Our hire generator set stands on a skid, and I need its long side plate for the side away from the sockets. Measure x from the skid's middle, front negative, and z from the ground.

- The top rail lies on it at z 525.
- Above z 393 the end plates stop it at x ±2,060 mm. Below, it may reach ±2,125. The sledge noses slope from (±2,020, 0) to (±2,125, 100).
- Two fork tunnels, 254 x 100 mm outside with 14 mm corners, pass through at ground level at x -220 and 1,000.
- Drag shackles need 56 mm eyes at (±1,982, 56).
- Fittings with 31.6 mm spigots sit at (-440, 370) and (1,120, 370).
- A hand must reach the fuel drain valve behind it, at (-1,040, 127).

In a lift this side carries half of 56 kN, with half of that hanging 1.06 m out at each end. Outdoor use, 120 a year.

This plate is the skid's main beam on its side, so it is one piece from nose to nose, without a butt joint. It is laser-cut from 6 mm S235, which also makes every opening in the same run.

Each end hangs 14 kN at 1.06 m, or about 15 kN m. It is weakest over the fork tunnels, where 424 of the 525 mm remain. Even with the whole moment there, 15,000,000 / (6 × 424² / 6) = 83 MPa, or about 87 at the fitting's hole above one of them, against a yield of 235.

The fork openings are 256 x 101 mm with 15 mm corners, 1 mm larger all round than the tunnels' outside. A folded tunnel can come out up to 1 mm too wide, and would not go into an opening of its own drawn size. The tunnels are welded in along their sides and top. They also pass through the plate on the socket side, so its designer is asked for the same openings. The fittings get 32 mm holes for their 31.6 mm spigots.

The hand hole is 220 x 110 mm with 35 mm corners, from x -1,200 to -980. That puts the valve at one side of the hole and leaves room for the hand beside it.

The model, in build123d:

```python
"""Far skid web."""

import math
from build123d import *

HALF_L = 2065
BASE_H = 530
ENDS = FRONT, REAR = -1, 1  # the radiator is at the front, the air intake at the rear
WEB_T = 6
RAIL_T = 5
FASCIA_Z = 393
WEB_R = 8
NOSE_X = 2125
HEEL_X = 2020
TOE_Z = 100
EYE_X = 1982
EYE_Z = 56
EYE_D = 56
LIFT_X, FORK_PITCH, FORK_W, FORK_H = 390, 1220, 254, 100
FORK_X = (LIFT_X - FORK_PITCH / 2, LIFT_X + FORK_PITCH / 2)
FORK_GAP = 1  # all round a tunnel, which can come out up to 1 too wide
DRAIN_X, DRAIN_Z = (-440, 1120, 1328), 370
FAR_DRAIN_X = DRAIN_X[:2]  # for the coolant, and the tank's vent
BOSS_D = 32
VALVE_Z = 127
HAND_HOLE = (220, 110)
HAND_HOLE_X = -1090
CUT = Mode.SUBTRACT
WAY = {"x": Vector(1, 0, 0), "y": Vector(0, 1, 0), "z": Vector(0, 0, 1)}
X, Y, Z = WAY.values()


def rounded(points, radii, closed):
    """The lines and arcs through corners with these radii."""
    corners = []
    for k, (p, r) in enumerate(zip(points, radii)):
        if r:
            a, b = (points[k - 1] - p).normalized(), (points[(k + 1) % len(points)] - p).normalized()
            half = math.radians(a.get_angle(b)) / 2
            corners.append([p + a * (r / math.tan(half)), p + (a + b).normalized() * (r / math.sin(half) - r), p + b * (r / math.tan(half))])
        else:
            corners.append([p])
    edges = []
    for corner, following in zip(corners, corners[1:] + corners[:closed]):
        if len(corner) == 3:
            edges.append(Edge.make_three_point_arc(*corner))
        if (following[0] - corner[-1]).length > 1e-6:
            edges.append(Edge.make_line(corner[-1], following[0]))
    return Wire(edges)


def outline(corners):
    """A sketch inside corners (u, v) or (u, v, radius)."""
    return Face(rounded([Vector(c[:2]) for c in corners], [c[2] if len(c) > 2 else 0 for c in corners], True))


def symmetric(half):
    """A sketch from the corners of its right half."""
    return outline([*half, *[(-c[0], *c[1:]) for c in reversed(half) if c[0]]])


def rect(u0, u1, v0, v1, r=0):
    return outline([(u0, v0, r), (u1, v0, r), (u1, v1, r), (u0, v1, r)])


def pad(w, h, r=0, at=(0, 0)):
    return rect(at[0] - w / 2, at[0] + w / 2, at[1] - h / 2, at[1] + h / 2, r)


def disc(d, at=(0, 0), bore=0):
    return Pos(*at) * Face(Wire.make_circle(d / 2), [Wire.make_circle(bore / 2)] if bore else [])


def prism(sketch, axis, start, end, mode=Mode.ADD, at=Location()):
    """Extrudes a sketch, or several, along an axis. Their u, v are y, z along x; x, z along y; x, y along z."""
    plane = {"x": Plane.YZ.offset(start), "y": Plane.XZ.offset(-start), "z": Plane.XY.offset(start)}[axis]
    faces = [at * plane.location * face for face in (sketch if isinstance(sketch, list) else [sketch])]
    extrude(faces, end - start, dir=way_of(at, WAY[axis]), mode=mode)


def holes(d, places, axis, start, end, at=Location()):
    prism([disc(d, place) for place in places], axis, start, end, CUT, at)


def way_of(place, way=Z):
    return (place * Pos(way)).position - place.position


def skid_web(drains):
    inner_end, knee = HALF_L - RAIL_T, WEB_R + WEB_T
    with BuildPart() as web:
        prism(symmetric([(HEEL_X, 0, knee), (NOSE_X, TOE_Z, knee), (NOSE_X, FASCIA_Z), (inner_end, FASCIA_Z), (inner_end, BASE_H - RAIL_T)]), "y", -WEB_T / 2, WEB_T / 2)
        prism([pad(FORK_W + 2 * FORK_GAP, 2 * (FORK_H + FORK_GAP), knee + FORK_GAP, (x, 0)) for x in FORK_X], "y", -WEB_T, WEB_T, CUT)
        holes(EYE_D, [(e * EYE_X, EYE_Z) for e in ENDS], "y", -WEB_T, WEB_T)
        holes(BOSS_D, [(x, DRAIN_Z) for x in drains], "y", -WEB_T, WEB_T)
    return web.part


with BuildPart() as web:
    add(skid_web(FAR_DRAIN_X))
    prism(pad(*HAND_HOLE, 35, (HAND_HOLE_X, VALVE_Z)), "y", -WEB_T, WEB_T, CUT)  # for the tank's drain valve

result = web.part
```
